Please draw the round ear that closes the left side of a toy robot's head. It should look like part of a machine and sit flush, with nothing to pick at.

The head is two shells, front and rear, that close at Z 0. X points to the robot's left, Y up from the floor. The ear's axis is parallel to X at Y 201, Z 0. Together the shells leave a round opening of 22 mm radius. Their wall is 1.8 mm thick and bulges: its outside is at X 47 at the ear's middle height, 42 at Y 181 and 39 at Y 225. Inside, a ring on the shells faces outward, from 18.5 mm radius outward. Its face is at X 33.7 at Z 0 and, with the shells' draft, at X 33.95 at Z 24 and Z -24.

The ear is laid in one shell before the other closes. Children push on it and try to pull it out, and the raised arm comes to rest against it. We need 60,000 a year.

An ear that is shut in between the shells needs neither screws nor cement, and it cannot be pulled out while the head is closed. So the disc has a flange of 24 mm radius, 2 mm more than the opening, which lies behind the head's wall. Pushed in, it lands on the ring after 0.05 mm at its front and rear edges, where the ring's draft brings it nearest; at the top and bottom the gap is 0.3 mm.

The disc itself is 0.05 mm smaller in radius than the opening at its root and, with its draft, about 0.12 mm smaller at the joint that shows. Its outside follows the head's own curve, so the joint is flush all round.

It is moulded in ABS as a shell, with the inside hollowed to the same 1.8 mm wall as the head. A solid disc would be over 10 mm thick in the middle and would sink there. The disc's hollow has a radius of 20.8 mm. Carried straight back, it would leave the flange 3.2 mm thick from there to its edge, which would cool last and could sink at the disc's edge. So the hollow widens to 22.2 mm radius behind the flange, up to 1.8 mm short of the flange's front, which leaves 1.8 mm there too. The rim that remains still lands on the ring. The tool parts at the flange.

For the machine look, the outline of an eight-toothed cog is engraved, 0.8 mm wide and 0.45 mm deep. It needs no paint and leaves most of the wall.

The model, in build123d:

```python
"""Left ear."""

import math
from bisect import bisect
from functools import cache
from itertools import accumulate
from build123d import *

WALL = 1.8
THIN = 1.2  # ribs, flanges and small covers
DRAFT, RIB_DRAFT = 1.0, 0.6
SNUG = 0.05  # between mouldings that lie on each other
REACH = 60  # cutters and bosses run this far before they are trimmed
HEAD = [(165, -27.5, 27.5, -27.5, 27.5, 2), (169, -28.5, 28.5, -28, 28.5, 2), (172, -33.5, 33.5, -30.5, 33, 2), (181, -42, 42, -36.5, 41, 2.05),
        (191, -46, 46, -40, 45, 2.1), (201, -47, 47, -41, 46, 2.1), (212, -45.5, 45.5, -38, 43.5, 2.1), (225, -39, 39, -28.5, 35, 2.1),
        (233, -27, 27, -16.5, 22.5, 2.1), (236, -11, 11, -6, 9, 2)]
GROOVE_W, GROOVE_DEEP = 0.8, 0.45
EAR_Y, EAR_R, EAR_SEAT = 201, 22, 34
EAR_DIAL_R, EAR_SPOKES = 13.5, 8


def section(y, x0, x1, z0, z1, n, slope):
    """The outline at height y: x0 to x1 wide on the parting, z0 to z1 deep. n: 2 an ellipse, 3 full. Both halves lean in by slope."""
    x, half, edges = (x0 + x1) / 2, (x1 - x0) / 2, []
    for high in (z1, z0):
        lean = min(slope * abs(high), 0.6 * half)
        turns = [k * math.pi / 400 for k in range(401)]
        rise = [abs(math.sin(t)) ** (2 / n) if 0 < k < 400 else 0 for k, t in enumerate(turns)]
        fine = [(x + (half - lean * r) * math.copysign(abs(math.cos(t)) ** (2 / n), math.cos(t)), y, high * r) for t, r in zip(turns, rise)]
        run = [0, *accumulate(map(math.dist, fine, fine[1:]))]
        spots = [(bisect(run, s := run[-1] * k / 12) - 1, s) for k in range(1, 12)]
        points = [Vector(fine[i]) + (Vector(fine[i + 1]) - fine[i]) * ((s - run[i]) / (run[i + 1] - run[i])) for i, s in spots]
        ways = [Vector(-lean, 0, way * high).normalized() * (run[-1] / 12) for way in (1, -1)]
        edges.append(Edge.make_spline([Vector(fine[0]), *points, Vector(fine[-1])], ways, parameters=list(range(13)), scale=False))
    return Wire(edges)


def even(rows, count):
    """Rows at even steps, on curves that pass through the given ones and never overshoot them."""
    steps = [math.hypot(b[0] - a[0], max(abs(v - u) for u, v in zip(a[1:5], b[1:5]))) for a, b in zip(rows, rows[1:])]
    rates = [[(v - u) / h for u, v in zip(a, b)] for a, b, h in zip(rows, rows[1:], steps)]
    slopes = [rates[0], *([2 * p * q / (p + q) if p * q > 0 else 0 for p, q in zip(a, b)] for a, b in zip(rates, rates[1:])), rates[-1]]
    out = []
    for i in range(count):
        s, k = i * sum(steps) / (count - 1), 0
        while k < len(steps) - 1 and s > steps[k]:
            s, k = s - steps[k], k + 1
        t, h = s / steps[k], steps[k]
        out.append([(1 + 2 * t) * (1 - t) ** 2 * a + t * (1 - t) ** 2 * h * p + t * t * (3 - 2 * t) * b + t * t * (t - 1) * h * q
                    for a, b, p, q in zip(rows[k], rows[k + 1], slopes[k], slopes[k + 1])])
    return out


def body(rows, inset=0.0, count=14):
    """A smooth solid along Y through rows (y, x0, x1, z0, z1, n); its skin lies inset under the one that the rows give."""
    rows, wires = even(rows, count), []
    for k, (y, x0, x1, z0, z1, n) in enumerate(rows):
        a, b = rows[max(k - 1, 0)], rows[min(k + 1, count - 1)]
        leans = [math.atan2((b[i] - a[i]) * way, b[0] - a[0]) for i, way in ((1, -1), (2, 1), (3, -1), (4, 1))]
        mean = sum(leans) / 4
        d0, d1, d2, d3 = (inset * (1 - math.sin(mean) * math.sin(t)) / math.cos(t) for t in leans)
        steep = min(1 / math.cos(max(map(abs, leans[:2]))), 4)
        wires.append(section(y + inset * math.sin(mean), x0 + d0, x1 - d1, z0 + d2, z1 - d3, n, lean(steep, DRAFT)))
    return Solid.make_loft(wires)


def lean(height, degrees=RIB_DRAFT):
    return abs(height) * math.tan(math.radians(degrees))


def peg(x, y, d, z0, z1, draft=RIB_DRAFT):
    """A round boss or core pin at x, y: d across at z0, and wider by its draft at z1."""
    plane = Plane((x, y, z0), x_dir=(1, 0, 0), z_dir=(0, 0, z1 - z0))
    if not draft:
        return Solid.make_cylinder(d / 2, abs(z1 - z0), plane)
    return Solid.make_cone(d / 2, d / 2 + math.copysign(lean(z1 - z0, abs(draft)), draft), abs(z1 - z0), plane)


@cache
def head_skin(inset=0.0):
    return body(HEAD, inset, 20)


def ear_prism(radius, x0, x1, draft=0.0):
    return peg(0, 0, 2 * radius, x0, x1, draft).moved(Plane.YZ.location * Pos(EAR_Y, 0))


@cache
def make_left_ear():
    with BuildPart() as ear:
        add(ear_prism(EAR_R - SNUG, EAR_SEAT, REACH, -RIB_DRAFT) & head_skin())
        add(ear_prism(EAR_R + 2, EAR_SEAT, REACH, -DRAFT) & head_skin(WALL + 0.1))
        add(ear_prism(EAR_R - THIN, EAR_SEAT - 1, REACH, -DRAFT) & head_skin(WALL), mode=Mode.SUBTRACT)
        add(ear_prism(EAR_R + 2 - WALL, EAR_SEAT - 1, REACH, -DRAFT) & head_skin(2 * WALL + 0.1), mode=Mode.SUBTRACT)  # leaves the flange no thicker than the wall
        with BuildSketch(Plane.YZ.offset(EAR_SEAT)):  # a cog's outline, engraved
            with Locations((EAR_Y, 0)):
                for grow, mode in ((0, Mode.ADD), (-GROOVE_W, Mode.SUBTRACT)):
                    Circle(EAR_DIAL_R + grow, mode=mode)
                    with PolarLocations(EAR_DIAL_R, EAR_SPOKES):
                        Rectangle(6 + 2 * grow, 3 + 2 * grow, mode=mode)
        engraving = extrude(amount=20, mode=Mode.PRIVATE)
        add(engraving - head_skin(GROOVE_DEEP), mode=Mode.SUBTRACT)
    return ear.part


result = make_left_ear()
```
